- This piece reaches under a table top and carries the post of a tablet arm. Two clamp blocks press on the table from above.
- Datum: the post's axis, and the jaw's upper face. The table's edge runs 46 mm in front of the axis.
- Post: 18 mm, passing through. Its foot, 36 mm square, stands on the upper face with four M6 bolts from below at (±12, ±12).
- Clamp studs: M8, at 67 mm to each side and 40 in front. Each screws into a bought steel insert, M12 outside and 12.5 long.
- Guide pins: 12 m6, at 67 to each side and 20 in front. They slide up and down.
- Rubber pads, 1 mm thick and 40 wide, lie between jaw and table below each block.
- Load: 2.8 kN in each stud, 2 kN on each pad 61 mm in front, and 29 N m from the post.
- Room under the table: 50 mm in from the edge.
- Keep it light; the set is carried by hand.
- 50 a year.

Light weight and a few dozen pieces point to 6061-T6 plate, milled and hard anodised. All holes are cut in one set-up, so the guide pins run parallel to the post.

The plan follows the loads: a tongue 40 mm wide under each block, a bar between them, and a lug under the post's foot. The tongues end 39 mm inside the table's edge, which leaves 11 mm of the room free.

The plate is 20 mm thick. The tongue is weakest across the stud's hole, where 28 mm of width is left. There 2 kN x 21 mm and half of the post's 29 N m make 57 N m, or about 30 MPa. The thickness also gives the pins a long guide, reamed to 12.06 mm.

The M12 threads run right through, so a stud can pass below its insert. Inner corners have 8 mm radii, which an end mill leaves anyway and which spare the roots of the tongues.

CAD program (build123d, mm):

```python
"""Jaw. Z is the post's axis, and -Y is the front. z = 0 is the top of a 25 mm table, 26 mm above the jaw's upper face."""

import math
from typing import NamedTuple
from build123d import *

LEAD = 0.5  # lead-in chamfer
WAYS = {"+X": (1, 0, 0), "-X": (-1, 0, 0), "+Y": (0, 1, 0), "-Y": (0, -1, 0), "+Z": (0, 0, 1), "-Z": (0, 0, -1)}
PITCH = {3: 0.5, 4: 0.7, 5: 0.8, 6: 1, 8: 1.25, 12: 1.75}
CLEAR = {3: 3.4, 4: 4.5, 5: 5.5, 6: 6.6}
REAM_STOCK, REAM_ROOM = 0.2, 1  # a reamer's pilot is so much smaller and deeper
POINT, JIG_POINT, DRILL_STEP = 140, 118, 0.05


class Holes(NamedTuple):
    """Holes of one size that open on one side of a piece."""

    kind: str  # drilled, tapped, reamed, bored (flat bottom) or sunk (only a mouth)
    d: float
    depth: float
    side: str
    places: list
    through: bool = False
    head: tuple = ()  # counterbore: diameter, depth
    lead: float = 0
    core: float = 0  # depth of the tap drill, where it isn't two pitches below the thread

    @property
    def pilot(self):
        """Diameter and depth of the drill that goes first."""
        if self.kind == "tapped":
            return round(self.d - PITCH[self.d], 2), self.depth if self.through else self.core or self.depth + 2 * PITCH[self.d]
        if self.kind == "reamed":
            return round(round((self.d - REAM_STOCK) / DRILL_STEP) * DRILL_STEP, 2), self.depth + (0 if self.through else REAM_ROOM)
        return self.d, self.depth


def facing(point, side):
    return Plane(origin=point, z_dir=WAYS.get(side, side)).location


def hole_shape(holes, point=POINT):
    mouth = (holes.head[0] if holes.head else holes.d) / 2
    outline = [(0, 0), (mouth + holes.lead, 0), (mouth, -holes.lead)]
    if holes.head:
        outline += [(mouth, -holes.head[1]), (holes.d / 2, -holes.head[1])]
    depth = holes.lead if holes.kind == "sunk" else holes.depth
    if holes.kind == "reamed" and point == JIG_POINT:  # in a jig the reamer goes as deep as the drill
        depth = holes.pilot[1]
    outline.append((holes.d / 2, -depth))
    if holes.through or holes.kind in ("bored", "sunk"):
        outline.append((0, -depth))
    else:
        d, deep = holes.pilot
        outline += [(d / 2, -depth), (d / 2, -deep), (0, -deep - d / 2 / math.tan(math.radians(point / 2)))]
    with BuildPart() as shape:
        with BuildSketch(Plane.XZ):
            Polygon(*dict.fromkeys(outline), align=None)
        revolve(axis=Axis.Z)
    return shape.part


def drill(*groups, point=POINT):
    """Cuts groups of holes into the part that is being built."""
    for holes in groups:
        shape = hole_shape(holes, point)
        add([facing(place, holes.side) * shape for place in holes.places], mode=Mode.SUBTRACT)


def level(points, z):
    return [(x, y, z) for x, y in points]


BLOCK_CORNER = 1.5
POST_D = 18
POST_BORE = POST_D + 0.1  # slides over the drawn bar
TABLE_T = 25
BLOCK_X = 67
BLOCK_W = 40
BLOCKS = (-BLOCK_X, BLOCK_X)
FACE_T = 1
CLAMPING_Y = -40
BLOCK_PIN_Y = -20
BLOCK_PIN_D = 12
JAW_H, JAW_FRONT, JAW_BAR, JAW_BACK, JAW_FILLET = 20, -85, -34, -8, 8
JAW_TOP = -TABLE_T - FACE_T
JAW_LOW = JAW_TOP - JAW_H
JAW_INSERT_D = 12
POST_FOOT_W = 36
POST_FOOT_BOLTS = [(x, y) for x in (-12, 12) for y in (-12, 12)]
JAW_HOLES = [
    Holes("reamed", POST_BORE, JAW_H, "+Z", [(0, 0, JAW_TOP)], through=True, lead=LEAD),
    Holes("drilled", CLEAR[6], JAW_H, "+Z", level(POST_FOOT_BOLTS, JAW_TOP), through=True),
    Holes("tapped", JAW_INSERT_D, JAW_H, "+Z", [(x, CLAMPING_Y, JAW_TOP) for x in BLOCKS], through=True),
    Holes("reamed", BLOCK_PIN_D + 0.06, JAW_H, "+Z", [(x, BLOCK_PIN_Y, JAW_TOP) for x in BLOCKS], through=True, lead=LEAD),
]


def jaw_outline():
    """A bar with a tongue under each block, and a lug under the post's foot."""
    inner, outer, lug = BLOCK_X - BLOCK_W / 2, BLOCK_X + BLOCK_W / 2, POST_FOOT_W / 2
    half = [(inner, JAW_BAR), (inner, JAW_FRONT), (outer, JAW_FRONT), (outer, JAW_BACK), (lug, JAW_BACK), (lug, lug)]
    with BuildSketch() as outline:
        Polygon(*half, *[(-x, y) for x, y in reversed(half)], align=None)
        inside = [v for v in outline.vertices() if (round(abs(v.X)), round(v.Y)) in ((inner, JAW_BAR), (lug, JAW_BACK))]
        outside = outline.vertices() - inside
        fillet(inside, JAW_FILLET)
        fillet(outside, BLOCK_CORNER)
    return outline.sketch


with BuildPart() as jaw:
    with BuildSketch(Plane.XY.offset(JAW_LOW)):
        add(jaw_outline())
    extrude(amount=JAW_H)
    drill(*JAW_HOLES)

result = jaw.part
```
